- Sits behind a lift carriage's steel back plate, 12 thick. It meets a fixed buffer at the top of the travel and carries the moving end of a cable chain.
- Datum: the contact level with the buffer, on the block's centre line, at the back plate's rear face.
- The buffer is 25 across, with a steel cap. Its axis is 15 behind the plate.
- The chain's bracket has a foot 40 wide, from 20 to 60 below the datum, on a plane 20 behind the plate. Two M5 screws, 12 to each side and 40 below the datum, enter by 12.3.
- Load: 3,000 N downward from the buffer.
- A belt clamp lies 22 to one side.
- 300 a year.

One solid block does both jobs. It is laser-cut from 20 mm S235, so the plate's thickness itself puts the chain bracket on its plane, and it welds to the steel back plate.

It is 40 wide, to match the bracket's foot and stay 2 clear of the belt clamp. It is 60 high, from the buffer's contact down to the foot's lower end. The height also serves the weld: the blow acts 15 off the plate and gives 3,000 × 15 = 45 N m. Over the block's own section of 40 × 60² / 6 = 24,000 mm³ that is under 2 MPa.

The weld is a fillet with a throat of 3, along the side away from the belt clamp and along the lower end. Its legs of just over 4 have no room on the other two edges: the clamp leaves 2, and the buffer's cap comes down 2.5 from the plate. The side seam can bear the blow alone. Over 55 of its length it has 3 × 55² / 6 = 1,510 mm³. The 45 N m give 30 MPa, the blow's distance of 20 to the side gives 60 N m and 40 MPa, and shear gives 3,000 / 165 = 18 MPa. These act at right angles and make about 53 MPa together; a fillet on S235 bears over 100.

The buffer overhangs the block's rear edge by 7.5, and its steel cap bridges this.

The two M5 threads are 14 deep and blind. With the drill's run-out they end about 3 short of the welded face.

The model, in build123d:

```python
"""Stop block. Welded behind the carriage, it meets the upper buffer and carries the chain's moving end; its rear face lies at y = 0.

The back plate's rear face lies at y = 20, and z is the height above the floor with the lift as drawn, so the brief's datum is at (0, 20, 392).
"""

import itertools
import math
from build123d import *

BEHIND = (0, -1, 0)
PITCH = {3: 0.5, 4: 0.7, 5: 0.8, 6: 1, 8: 1.25, 10: 1.5, 22: 1}
TAP_DRILL = {3: 2.5, 4: 3.3, 5: 4.2, 6: 5, 8: 6.8, 10: 8.5}
COLUMN_TOP = 2320
CHAIN_END_Z = 372
CHAIN_END_HIGH = 40
TRAY_Z = 428
PICK_LOW = 325
PICK_HIGH = 2200
OVERRUN = 10
LIFT_RANGE = (PICK_LOW - TRAY_Z - OVERRUN, PICK_HIGH - TRAY_Z + OVERRUN)
BUFFER_HIGH = 25
STOP_BAR = (40, 25, 121)
STOP_BLOCK_THICK = 20
STOP_BLOCK_TOP = COLUMN_TOP - STOP_BAR[2] - BUFFER_HIGH - LIFT_RANGE[1]


def grid(xs, ys, zs):
    """Every point with one of these coordinates; a single number stands for itself."""
    return list(itertools.product(*(v if isinstance(v, (list, tuple)) else [v] for v in (xs, ys, zs))))


def about(centre, half):
    return (centre - half, centre + half)


def seat(at, out, x=None):
    """A place at a point, with its z along out."""
    return Plane(origin=at, x_dir=x, z_dir=out).location


def seats(points, out, frame=Location(), x=None):
    return [frame * seat(p, out, x) for p in points]


def outline(points, plane=Plane.XY):
    """A face through corners (u, v) or (u, v, radius)."""
    corners, edges = [], []
    for k, p in enumerate(points):
        here, radius = Vector(*p[:2]), p[2] if len(p) > 2 else 0
        a, b = ((Vector(*points[i % len(points)][:2]) - here).normalized() for i in (k - 1, k + 1))
        half = math.radians(a.get_angle(b)) / 2
        corners.append((here + a * (radius / math.tan(half)), here + (a + b).normalized() * (radius / math.sin(half) - radius), here + b * (radius / math.tan(half))) if radius else (here,))
    for corner, following in zip(corners, corners[1:] + corners[:1]):
        if len(corner) == 3:
            edges.append(Edge.make_three_point_arc(*corner))
        if (following[0] - corner[-1]).length > 1e-6:
            edges.append(Edge.make_line(corner[-1], following[0]))
    face = Face(Wire(edges))
    return plane * (face if face.normal_at().Z > 0 else -face)


def window(u0, u1, v0, v1, radius=0, plane=Plane.XY):
    return outline([(u0, v0, radius), (u1, v0, radius), (u1, v1, radius), (u0, v1, radius)], plane)


def sink(points, out, profile):
    """Holes of a stepped or coned profile (radius, depth)."""
    cutter = Solid.revolve(outline([(0, 0), *((r, -z) for r, z in profile), *([(0, -profile[-1][1])] if profile[-1][0] else [])], Plane.XZ), 360, Axis.Z)
    with Locations(*seats(points, out)):
        add(cutter, mode=Mode.SUBTRACT)


def tap(points, out, d, deep):
    """Blind threads, with the tap drill two pitches deeper."""
    core, floor = TAP_DRILL[d] / 2, deep + 2 * PITCH[d]
    sink(points, out, [(d / 2, 0), (d / 2, deep), (core, deep), (core, floor), (0, floor + core / math.tan(math.radians(59)))])


CHAIN_HOLDER_SCREWS = grid(about(0, 12), 0, CHAIN_END_Z - CHAIN_END_HIGH / 2)

with BuildPart() as part:
    extrude(window(*about(0, STOP_BAR[0] / 2), CHAIN_END_Z - CHAIN_END_HIGH, STOP_BLOCK_TOP, 2, Plane.XZ), -STOP_BLOCK_THICK)
    tap(CHAIN_HOLDER_SCREWS, BEHIND, 5, 14)

result = part.part
```
